- **Purpose:** the axle at the middle of a watch's mainspring barrel. Winding turns it; the spring coils round it.
- **Datum:** rear face of the main plate, distances to the rear.
- **Bearings:** 1.0 mm holes in the plate (ahead of 0) and in a bridge from 4.25 to 5.05.
- **Drum:** turns freely on the arbor. Its floor, 0.6 to 0.85, has a 1.6 mm hole; its lid, 2.35 to 2.6, has a 2.1 mm hole and goes on last, from the rear.
- **Mainspring:** 0.12 thick and 1.4 wide, centred at 1.6. Its inner end has a tongue 0.46 wide, bent inward.
- **Ratchet wheel:** 0.4 thick, from 2.8 to 3.2, with a 1.4 mm square hole; pressed on after the lid.
- **Load:** 8 N mm, always the same way.
- **Needed:** 50 a year.

Everything goes on from the ends, so the arbor is a stepped shaft, thickest in the middle. It is turned from 42CrMo4 steel, 5.85 mm long, and its square is milled afterwards.

The core is 2.4 mm across, 20 times the spring's thickness; a thinner one would bend the inner coil more sharply. It is 1.42 long and stands 0.04 clear of floor and lid. A 0.5 mm cross hole takes the spring's tongue.

The square measures 1.41, for a press in the wheel. Its corners are 1.99 across, so the lid's 2.1 hole passes over them. At 8 N mm it sees about 4.8 x 8 / 1.41³ = 14 MPa, so strength does not set its size.

The 0.96 pivots run in the 1.0 holes. Their shoulders leave 0.08 mm of endshake between plate and bridge.

The model, in CadQuery:

```python
"""Barrel arbor.

z = 0 is the main plate's front face, 1 mm ahead of the brief's datum, and z points forward: a distance d to the rear is z = -1 - d.
"""

import cadquery as cq

PLAY = 0.04
TIGHT = 0.01
PLATE_T = 1
BRIDGE_Z = -5.25
BRIDGE_T = 0.8
BRIDGE_BACK, FRONT_END, BACK_END = BRIDGE_Z - BRIDGE_T, -PLATE_T - PLAY, BRIDGE_Z + PLAY
WIND_Z = -4.2
ARBOR = 1
DRUM_Z = -1.6
DRUM_H = 2
DRUM_FLOOR = 0.25
CORE_D, SQUARE, HOOK_D, HOOK_DEEP, DRUM_HOLE, LID_HOLE = 2.4, 1.4, 0.5, 0.8, 1.6, 2.1
WIND_T = 0.4
WIND_FRONT = WIND_Z + WIND_T


def turned(*steps, end):
    """A stepped round piece from the front backward: where each step starts, and its diameter."""
    bottoms = [top for top, _ in steps[1:]] + [end]
    profile = [(0, steps[0][0])]
    for (top, d), bottom in zip(steps, bottoms):
        profile += [(d / 2, top), (d / 2, bottom)]
    profile.append((0, end))
    return cq.Workplane("XZ").polyline(profile).close().revolve(360, (0, 0), (0, 1))


arbor = turned((-0.1, ARBOR - PLAY), (FRONT_END, DRUM_HOLE - PLAY), (DRUM_Z - DRUM_FLOOR - PLAY, CORE_D), (DRUM_Z - DRUM_H + DRUM_FLOOR + PLAY, LID_HOLE - PLAY),
               (WIND_FRONT, SQUARE - PLAY), (BACK_END, ARBOR - PLAY), end=BRIDGE_BACK + 0.1)
square = cq.Workplane("XY", origin=(0, 0, WIND_Z + WIND_T / 2)).box(SQUARE + TIGHT, SQUARE + TIGHT, WIND_T)
hook_hole = cq.Workplane("YZ", origin=(CORE_D / 2, 0, DRUM_Z - DRUM_H / 2)).circle(HOOK_D / 2).extrude(-HOOK_DEEP)

result = arbor.union(square).cut(hook_hole)
```
